The rocking front half of a disc-handling arm needs a light body that joins its hinge to its gripper. From the hinge axis (x forward, z up), a 6 mm shaft, fixed in this part, turns in a root block 24.8 mm wide; the gripper block (M3 at x = 91, y = ±6.3) and a solenoid (M3 at x = 41 and 55, y = 0) hang from a face at z = 14, an M3 rest rod passes at x = 18, y = 6.3, a circuit board's post stands at x = 28.5, y = −5.5, and a flat cable comes through at x = 12. The carriage's face is at x = −10.9, and a cover 28.6 mm wide inside, with its roof at z = 18.3 and its edge at z = −7, is screwed on at x = 23 and 71; in a collision the gripper is pushed up with 30 N at x = 100, and 200 are built each year.

Weight counts here, because it adds to the force with which the gripper lands. A channel folded from 1.5 mm aluminium 5052-H32, cut by laser, weighs about 28 g. This alloy also takes the tight bends.

The channel is 28 mm wide, so the root block fits between its sides with 0.1 mm at each, and the cover passes over it. Its web is the common hanging face for solenoid and gripper. Pressed-in nuts hold the cover, and a 7 × 8 mm window passes the cable. The shaft is pressed into reamed holes in both sides, so it turns with the frame and wears only the block's bearings.

In a collision the rest rod holds the frame, and the moment there is 30 N × 82 mm = 2.5 N m. The section through the rod's hole has a modulus of about 330 mm³, so the stress is 7.5 MPa. At rest the rear edge is 1.9 mm off the carriage, which leaves it room to rock.

CAD program (build123d, mm):

```python
"""Arm frame. The hinge axis lies at x = 39, z = 589."""

from build123d import *

CUT = Mode.SUBTRACT


def grid(us, vs):
    return [(u, v) for u in us for v in vs]


def pair(half, middle=0):
    return middle - half, middle + half


CLEAR = {2.5: 2.9, 3: 3.4, 3.5: 4, 4: 4.5, 5: 5.5}
CLINCH_HOLE = {3: 4.2, 4: 5.4}
STANDOFF_D = 4.2
PIN_PRESS = 0.02
GUIDE_D = 6
ARM_X = 30
ARM_LOW = 582
COVER_SCREWS, HINGE = grid((62, 110), [0]), (39, 589)
FRAME_T, FRAME_W, FRAME_TOP, FRAME_END = 1.5, 28, 604.5, 138
HEEL_X = (47, 52.5)
REST_AT = (57, 6.3)
NOSE_SCREWS = grid([130], pair(6.3))
SOLENOID_SCREWS = grid((80, 94), [0])
ARM_BOARD_HOLES = [(67.5, -5.5), (125.5, 6)]


def plane_x(x):
    return Plane.YZ.offset(x)


def plane_y(y):
    return Plane.XZ.offset(-y)


def plane_z(z):
    return Plane.XY.offset(z)


def rounds(plane, spots, d, length, mode=Mode.ADD):
    """Round bosses that rise from the plane, or sink behind it."""
    with Locations(*[plane.location * Pos(u, v, length / 2) for u, v in spots]):
        Cylinder(d / 2, abs(length), mode=mode)


def holes(plane, spots, d, depth=None):
    """Holes from the plane; without a depth they pierce a sheet that lies on either side of it."""
    rounds(plane if depth else plane.offset(-2.5), spots, d, depth or 5, CUT)


def folded(line, t):
    """The section of a sheet that lies to the left of the line, with an inside radius of its thickness."""
    points = [Vector(*p) for p in line]
    left = [Vector(a.Y - b.Y, b.X - a.X).normalized() for a, b in zip(points, points[1:])]
    other = [p + (m + n) * (t / (1 + m.dot(n))) for p, m, n in zip(points, left[:1] + left, left + left[-1:])]
    with BuildSketch() as section:
        Polygon(*points, *other[::-1], align=None)
        for k in range(1, len(points) - 1):
            outer, inner = (points[k], other[k])[::1 if left[k - 1].cross(left[k]).Z > 0 else -1]
            fillet(section.vertices().sort_by_distance(outer)[0], 2 * t)
            fillet(section.vertices().sort_by_distance(inner)[0], t)
    return section.sketch


def fold(axis, line, t, span):
    """A folded strip that runs along the axis; the line is in the two other coordinates."""
    plane = {"x": plane_x(min(span)), "y": plane_y(max(span)), "z": plane_z(min(span))}[axis]
    extrude(plane * folded(line, t), amount=max(span) - min(span), dir=plane.z_dir)


def window(plane, spots, size, radius):
    with BuildSketch(plane) as sketch:
        with Locations(*spots):
            RectangleRounded(*size, radius)
    extrude(sketch.sketch, amount=2.5, both=True, mode=CUT)


half = FRAME_W / 2
with BuildPart() as part:
    fold("x", [(half, ARM_LOW + 1), (half, FRAME_TOP), (-half, FRAME_TOP), (-half, ARM_LOW + 1)], FRAME_T, (ARM_X, FRAME_END))
    holes(plane_z(FRAME_TOP), [REST_AT, *SOLENOID_SCREWS, *NOSE_SCREWS], CLEAR[3])
    holes(plane_z(FRAME_TOP), COVER_SCREWS, CLINCH_HOLE[3])
    holes(plane_z(FRAME_TOP), ARM_BOARD_HOLES[:1], STANDOFF_D)
    window(plane_z(FRAME_TOP), [(HEEL_X[0] + 4, 0)], (7, 8), 1.5)  # way for the flat cable
    for y in pair(half):
        holes(plane_y(y), [HINGE], GUIDE_D - PIN_PRESS)

result = part.part
```
